The deck joins the upper works of a 50 kg pipe crawler and keeps its lifting brace in line. Measured in mm from the centre line (x) and the rear datum (y), it rests on side walls at x = ±82 to ±90 (M4 screws ±86, y 110, 270 and 470) and carries an electronics box (feet ±75, y 24 and 52; 20 mm cable way at y 40), the brace's pivot (±30, y 96), motor stand (±20, y 220) and thrust block (±10, y 270; 4 mm dowels ±27). Below hang a 300 V power box (±63.5, y 18.5 and 135.5; open at the top, its seal cord bears on the deck at x ±65, y 17 and 137) and cross walls (±64, y 164 and 384). The front plate's rear face is at y 524 (screws ±54, 5 mm dowels ±72, y 515, in pads that reach back under the deck to y 506). M8 limit switches look up at x 24, y 359 and 507; motor leads rise at ±52, y 200. The brace pushes pivot and thrust block apart with 1,000 N, 36 mm above the deck. M8 lifting eyes, 500 N each, must straddle the centre of mass at y 312. Wet pipe; ten a year.

Everything meets this piece on two parallel faces, so a flat plate does the job. I laser-cut it from 6 mm aluminium 6061-T6 and drill the accurate holes afterwards. Before holes it weighs about 1.5 kg; stainless of the same size would weigh 4.4.

It is 180 mm wide, flush with the side walls, and runs from y = 10 to the front plate at 524. The brace's 1,000 N acts 39 mm above the plate's middle and bends it with 39 Nm. Beside the cable slots, where 148 mm of width is left, that is about 45 MPa.

The thrust block and front plate hold the two ends of the brace's guide. Their 4 and 5 mm dowel holes are reamed through both pieces together, once the guide runs free; the screws have clearance.

The power box's front screws are countersunk from above. Its rear screws come from below into M4 threads, because the electronics box covers that spot. The deck is the power box's lid. The brace pivot's two M6 screws have their heads inside it, so each gets a bonded seal washer, and an O-ring under the electronics box seals the cable way. No other hole may pierce the deck within the seal cord. Lifting eyes sit at ±71, y 250 and 430, either side of the centre of mass. Two 40 × 16 slots pass the motor leads.

The part in CadQuery (millimetres):

```python
"""Deck. ."""

import cadquery as cq

CLEARANCE = {3: 3.4, 4: 4.5, 5: 5.5, 6: 6.6, 8: 9, 12: 13}
OVER = 0.01
FRAME_IN, CHEEK_T, DECK_T, FRAME_REAR = 82, 8, 6, 10
FRAME_OUT = FRAME_IN + CHEEK_T
BULKHEAD_T = 12
BULKHEAD_Y = (158, 378)
DECK_WAY, DECK_WAYS = (16, 40), [(-52, 200), (52, 200)]  # ways for cables
LIFTING_EYES = [(s * 71, y) for s in (-1, 1) for y in (250, 430)]  # either side of the centre of mass
FRONT_Y = 524
FRONT_PAD = (38, 18, 18)
PAD_SCREW_X = 54
PAD_DOWEL_X = 72
DECK_SCREW_X = 64
DECK_EDGE_Y = (110, 270, 470)
BOX_FEET, WIRE_WAY_Y = [(s * 75, y) for s in (-1, 1) for y in (24, 52)], 40
CASE_INSET = 4.5
POWER_BOX = (136, 126)
POWER_Y = 77
WAY_D = 20
BRACE_Y = 96
THRUST_DOWEL_X = 27
BRACE_MOTOR_Y = 215
THRUST_Y = 258
THRUST_T = 24
BRACE_FEET = {"pivot": (30, BRACE_Y, 6), "motor": (20, BRACE_MOTOR_Y + 5, 5), "thrust": (10, THRUST_Y + THRUST_T / 2, 6)}  # x, y, thread
LIMITS = [(24, 507), (24, 359)]


def corners(x, y):
    return [(-x, -y), (x, -y), (x, y), (-x, y)]


def case_screws(size):
    return corners(size[0] / 2 - CASE_INSET, size[1] / 2 - CASE_INSET)


BULKHEAD_SCREWS = [(s * DECK_SCREW_X, y + BULKHEAD_T / 2) for s in (-1, 1) for y in BULKHEAD_Y]
PAD_Y = FRONT_Y - FRONT_PAD[2] / 2
PAD_SCREWS, PAD_DOWELS, THRUST_DOWELS = ([(-x, y), (x, y)] for x, y in ((PAD_SCREW_X, PAD_Y), (PAD_DOWEL_X, PAD_Y), (THRUST_DOWEL_X, THRUST_Y + THRUST_T / 2)))
POWER_SCREWS = [(x, POWER_Y + y) for x, y in case_screws(POWER_BOX)]

deck = (
    cq.Workplane("XY", origin=(0, FRAME_REAR, 0))
    .box(2 * FRAME_OUT, FRONT_Y - FRAME_REAR, DECK_T, centered=(True, False, False))
    .edges("|Z")
    .fillet(2)
    .faces(">Z")
    .workplane(origin=(0, 0, 0))
    .pushPoints(DECK_WAYS)
    .slot2D(DECK_WAY[1], DECK_WAY[0], 90)
    .cutThruAll()
    .pushPoints([(0, WIRE_WAY_Y)])
    .hole(WAY_D)
    .pushPoints(BOX_FEET + BULKHEAD_SCREWS + PAD_SCREWS)
    .hole(CLEARANCE[5])
    .pushPoints(PAD_DOWELS)
    .hole(5 + OVER)  # the dowels set both ends of the brace's guide in line
    .pushPoints(THRUST_DOWELS)
    .hole(4 + OVER)
    .pushPoints(LIFTING_EYES)
    .hole(8.5)
    .pushPoints([(s * (FRAME_IN + CHEEK_T / 2), y) for s in (-1, 1) for y in DECK_EDGE_Y])
    .hole(CLEARANCE[4])
    .pushPoints(POWER_SCREWS[:2])
    .hole(4)
    .pushPoints(POWER_SCREWS[2:])
    .cskHole(CLEARANCE[4], 2.24 * 4, 90)
)
for x, y, size in BRACE_FEET.values():
    deck = deck.pushPoints([(-x, y), (x, y)]).hole(CLEARANCE[size])
deck = deck.pushPoints(LIMITS).hole(8)  # M8 x 1

result = deck
```
